Two high-voltage cables meet inside a long polyethylene tube, and this piece connects them. Each ends in a sprung 4 mm banana plug with a 10.5 mm pin; they come from opposite ends and must be pulled out again for service.

The tube's bore narrows at a step, which is our zero. In front of it the bore is 8.3 mm. Behind it lies a hole of 5.9 mm, 19 mm long, which then opens in a drill's cone and is 9.3 mm wide from 20 mm behind the step. The piece goes in from the front and must stay put when either plug is drawn.

It carries 350 microamperes at 80 kV, in dielectric grease. 100 a year.

The current is tiny; what matters is a firm grip in plastic and a good fit for two plugs. A bush turned from free-cutting brass does both.

Its 4 mm bore goes right through and is reamed from each end. At 22 mm overall it takes both 10.5 mm pins with 1 mm between them. The mouths are chamfered, 0.5 mm in front and 0.3 behind, to lead the plugs in.

The shank is 20 mm long and knurled to 6 mm, 0.1 over the hole, so it bites into the polyethylene and holds when a plug is pulled forward. A head of 8 mm, 2 mm thick, seats on the step. It sets the depth when the bush is pressed in, and takes the pull of the rear plug directly. The wall of the shank is 1 mm.

CAD program (CadQuery, mm):

```python
"""Contact."""

import cadquery as cq

CONTACT_D = 8
CONTACT_HEAD = 2
CONTACT_SHANK = 20
CONTACT_SEAT_D = 5.9
BANANA_D = 4
KNURL_D = CONTACT_SEAT_D + 0.1

piece = (
    cq.Workplane("XY")
    .circle(CONTACT_D / 2)
    .extrude(CONTACT_HEAD)
    .faces("<Z")
    .workplane()
    .circle(KNURL_D / 2)
    .extrude(CONTACT_SHANK)
    .faces("<Z")
    .workplane()
    .hole(BANANA_D)
)

inner = cq.selectors.RadiusNthSelector(0)
outer = cq.selectors.RadiusNthSelector(-1)
piece = piece.faces("<Z").edges(inner).chamfer(0.3)
piece = piece.faces("<Z").edges(outer).chamfer(0.4)
piece = piece.faces(">Z").edges(outer).chamfer(0.2)
piece = piece.faces(">Z").edges(inner).chamfer(0.5)

result = piece
```
